- Tilts a pedal's cage 13 degrees against the body, so that the rider's cleat finds its hook. The foot presses the cage level, and the spring brings the tilt back.
- The cage is nearly balanced about the pivot, so the spring works mainly against friction.
- Room: a pocket 18 mm across at its floor, 18.2 mm at its mouth and 8.8 mm long, with a 14 mm pivot through its middle.
- Anchors: a 1.4 mm wide slot through the pocket's floor, which is 3.2 mm thick, and another in the body's end face opposite, 2.5 mm deep and open at the bottom. With the cage tilted, both lie 8 mm below the axis. Seen from the pocket toward the body, the floor's is 2.4 mm to the left and the body's 2.4 mm to the right, and pressing the cage level turns it clockwise.
- The body is lowered in square to the axis, with the spring already in the pocket.
- Wet, muddy and salty; the spring can't be reached for cleaning.
- 50,000 a year.

A torsion coil fits a ring-shaped room and needs no other part. I choose 301 stainless spring wire, since nobody will ever dry or oil it.

The wire is 1.2 mm thick, and the fitted coil has a mean diameter of 16 mm. That leaves 0.4 mm to the pivot inside and to the pocket outside. The legs stand further out: the one at the pocket's floor clears the wall by only 0.05 mm, but turns with it, and the other has 0.15 mm at the wider mouth. Three turns at a pitch of 1.25 mm keep the coils just apart.

Its rate is about 2.2 N mm a degree. Wound 55 degrees as it is fitted, it returns the cage with about 120 N mm, and with 150 when the cage is level. The wire then sees 150/0.17 = 880 MPa, which hard-drawn 301 bears. The long preload keeps the push nearly even over the 13 degrees.

Both ends bend through a quarter circle into short legs along the axis, which drop into the two slots. A wire former makes this in one go, but not to the model's shape, which is the spring already wound. Free, the coil has 2.85 turns at a mean diameter of 16.9 mm. That is 18.1 mm outside, about the pocket's own width, so a hook must wind the spring and hold it until the body's slot has taken its leg.

The model, in CadQuery:

```python
"""Pop-up spring, drawn as fitted: wound 55 degrees, with the cage tilted.

Y is the pivot's axis, from the pocket toward the body, and Z points up. The pocket's floor lies at POCKET_Y.
"""

import math
import cadquery as cq

POCKET_Y = -35.6
POP_WIRE = 1.2
POP_R = 8
POP_PITCH = 1.25
POP_COILS = 3
POP_BEND = 2.4
POP_LEG = 2.4
POP_Y = POCKET_Y + POP_BEND + 0.1


def pop_up_path():
    """From the tip in the cage to the tip in the body."""
    coil = cq.Wire.makeHelix(
        POP_PITCH,
        POP_PITCH * POP_COILS,
        POP_R,
        cq.Vector(0, POP_Y, 0),
        cq.Vector(0, 1, 0),
        lefthand=True,
    ).Edges()[0]
    start = coil.startPoint()
    turn = math.degrees(math.atan2(start.z, start.x)) + 90
    coil = coil.rotate(cq.Vector(0, 0, 0), cq.Vector(0, 1, 0), turn)

    start, end = coil.startPoint(), coil.endPoint()
    up = cq.Vector(0, 1, 0)
    low_knee = start - cq.Vector(POP_BEND, POP_BEND, 0)
    high_knee = end + cq.Vector(POP_BEND, POP_BEND, 0)
    return [
        cq.Edge.makeLine(low_knee - up * POP_LEG, low_knee),
        cq.Edge.makeTangentArc(low_knee, up, start),
        coil,
        cq.Edge.makeTangentArc(end, cq.Vector(1, 0, 0), high_knee),
        cq.Edge.makeLine(high_knee, high_knee + up * POP_LEG),
    ]


path = pop_up_path()
spring = (
    cq.Workplane("ZX", origin=path[0].startPoint().toTuple())
    .circle(POP_WIRE / 2)
    .sweep(cq.Wire.assembleEdges(path), transition="transformed")
)

result = spring
```
